Two cameras give a soccer robot its sense of distance, which holds only while their lenses keep their places relative to each other. This piece carries both on top of the neck. Three a year.

Datum in mm: the point of the flat seat straight above the middle of the head's tilt axis; x sideways, y rearward, z up.

- Seat: M2.5 nuts at (±5,−5).
- Lens axes: parallel to y, at x=±52.5, z=9.
- Each camera sits behind its mounting face, with a lens holder held by two M2 screws 11 either side of the lens. The holder's front lies at y=2.2.
- Lens: M12 thread; from 1.8 ahead of the holder its barrel is 14 in diameter, ending 7 ahead.
- Camera boards reach x=±77.
- Load: each camera weighs about 20 g and sees ten times gravity in a fall, 2 N.

Both lenses go on one piece, so no joint between them can shift. It is an angle of 1.2 mm 5052-H32, laser-cut and folded, 154 mm long to match the outer edges of the camera boards.

The fold gives the long bar its stiffness: a flat strip would flop and let the lenses squint. At 2 N and 47.5 mm from the nearest seat screw, each camera loads it with only 0.1 N·m.

The foot faces forward under the lenses and takes two M2.5 screws. Its top is 1.2 mm above the seat, and the 14 mm barrels pass 0.8 mm over it.

Each 12.4 mm lens hole comes within 0.4 mm of the fold. Cut in the flat, it would be pulled out of shape, so the lens holes are drilled after bending. The holders are placed by their M2 screws, which have 0.1 mm of play all round against 0.2 mm round the lens thread, so those four 2.2 mm holes are drilled in the same setting. That sets both lens heights from the finished foot.

The model, in CadQuery:

```python
"""Head bar. z = 0 is the head's tilt axis, 14.4 below the seat; x and y are the brief's."""

import cadquery as cq

SHEET = 1.2
CLEAR_M2 = 2.2
CLEAR_M25 = 2.7
HEAD_SEAT, BAR_HALF, BAR_Y, BAR_TOP = 14.4, 77, 1, 31.5
BAR_SCREWS = [(i * 5, -5) for i in (-1, 1)]
LENS_X = 52.5
LENS_Z = 23.4
LENS_HOLE = 12.4
CAMERA_SCREWS = [(i * 11, 0) for i in (-1, 1)]  # M12 x 0.5 lens holder, screws 22 apart

y, z = BAR_Y - SHEET, HEAD_SEAT + 2 * SHEET
bar = (
    cq.Workplane("YZ")
    .moveTo(-9, HEAD_SEAT)
    .lineTo(y, HEAD_SEAT)
    .tangentArcPoint((BAR_Y + SHEET, z), relative=False)
    .lineTo(BAR_Y + SHEET, BAR_TOP)
    .lineTo(BAR_Y, BAR_TOP)
    .lineTo(BAR_Y, z)
    .tangentArcPoint((y, HEAD_SEAT + SHEET), relative=False)
    .lineTo(-9, HEAD_SEAT + SHEET)
    .close()
    .extrude(BAR_HALF, both=True)
)
bar = bar.edges("|Z and <Y").fillet(1)
bar = bar.edges("|Y and >Z").fillet(1)

screws = (
    cq.Workplane("XY", origin=(0, 0, HEAD_SEAT))
    .pushPoints(BAR_SCREWS)
    .circle(CLEAR_M25 / 2)
    .extrude(SHEET)
)
bar = bar.cut(screws)

wall = cq.Workplane("XZ", origin=(0, BAR_Y + SHEET, 0))
for x in (-LENS_X, LENS_X):
    bar = bar.cut(wall.center(x, LENS_Z).circle(LENS_HOLE / 2).extrude(SHEET))
    bar = bar.cut(wall.center(x, LENS_Z).pushPoints(CAMERA_SCREWS).circle(CLEAR_M2 / 2).extrude(SHEET))

result = bar
```
